On a telescopic boom, an energy chain takes hoses and cables to the moving nose. This part reaches back from the nose and carries the chain's moving end.

- Nose end: a steel tab, 12 mm thick and 60 mm long, meets the part's inboard side. The chain's middle plane lies 38 mm outboard of the tab's end. The tab's underside lies 3 mm above the seat of the chain's end bracket.
- Chain end bracket: 63 mm wide and 70 long, its rear end 900 mm behind the front of the tab. Two M5 screws, 30 mm apart across, sit 56 mm ahead of the bracket's rear end and go in from above.
- The chain hangs about 30 N on that end. Hoses and cables of about 2 kg/m lie along the whole length and are tied down.
- Sag at the end: 5 mm at most.
- Outdoors; 200 a year.

A strip fixed at one end and 840 mm free is a question of stiffness. Flat 3 mm sheet would sag by far more than 100 mm. Folded into an open channel, 76 mm wide and 25 high, it sags about 2.3 mm under the chain, the hoses and its own weight, if the whole section is held at the tab.

Only the inboard flange is welded there, and an open channel held by one flange also warps. Its root tilts by about 0.0025 rad, which adds 2 mm at the end. Some 4.5 mm in all leaves hardly any margin to the 5 mm. Before the arm is made, it needs a 3 mm plate, 60 mm long, welded across the tops of both flanges beside the tab; this closes the section there and takes back most of the 2 mm. The hoses pass under it. The model still lacks this plate.

The channel also answers the second need: open upward, it is a tray for the hoses. Inside it is 70 mm wide, which takes the 63 mm bracket. Its inboard flange is the face that the nose's tab is welded to.

S235 sheet is laser-cut, folded at a 3 mm inside radius and painted. Two 6.4 mm holes take M5 clinch nuts, because 3 mm of sheet is too thin for a good thread and a loose nut under the arm is hard to hold. Its edges are broken, since hoses lie against them.

The hoses are tied down through the floor. They are at most 10 mm thick and the tray is 22 mm deep, so a tie round the whole channel would pass 12 mm above them. Five pairs of slots, 3 mm wide and 8 mm long, take cable ties instead. They lie 50 mm apart across, just outside the row of hoses, and every 150 mm along the arm. The first pair is 80 mm behind the arm's front, clear of the plate beside the tab, and the last is 150 mm ahead of the chain's bracket.

The part in CadQuery (millimetres):

```python
"""Chain arm. Reaches back from the nose to the chain's moving end; hoses and cables are tied into it.

x runs back, and the front of the nose's tab lies at x = -1500. The chain's middle plane is y = 0, the tab is on the -y side, and the arm's underside is z = 0.
"""

import cadquery as cq

CHAIN_SCREWS = ((-56, -15), (-56, 15))
TROUGH_T = 3
TROUGH_H = 25
CHAIN_ARM_W = 76
CHAIN_ARM_U = (-1500, -600)
CLINCH_HOLE = 6.4
TIE_SLOT = (8, 3)  # for cable ties; long and wide
TIE_GAP = 50  # across, just outside the row of hoses
TIE_U = (-1420, -1270, -1120, -970, -820)


def channel(length, width, height, t):
    """A U of sheet standing on z = 0, bent at an inside radius of one thickness."""
    outside = (
        cq.Workplane("XY")
        .box(length, width, height, centered=(False, True, False))
        .edges("|X and <Z")
        .fillet(2 * t)
    )
    inside = (
        cq.Workplane("XY", origin=(0, 0, t))
        .box(length, width - 2 * t, height - t, centered=(False, True, False))
        .edges("|X and <Z")
        .fillet(t)
    )
    return outside.cut(inside)


width = CHAIN_ARM_W
span = CHAIN_ARM_U
chain_end = CHAIN_ARM_U[1]
middle = 0

part = channel(span[1] - span[0], width, TROUGH_H, TROUGH_T).translate((span[0], 0, 0))

screw_holes = (
    cq.Workplane("XY")
    .pushPoints([(chain_end + x, middle + y) for x, y in CHAIN_SCREWS])
    .circle(CLINCH_HOLE / 2)
    .extrude(TROUGH_T)
)
tie_slots = (
    cq.Workplane("XY")
    .pushPoints([(x, y) for x in TIE_U for y in (-TIE_GAP / 2, TIE_GAP / 2)])
    .slot2D(*TIE_SLOT)
    .extrude(TROUGH_T)
)

result = part.cut(screw_holes).cut(tie_slots)
```
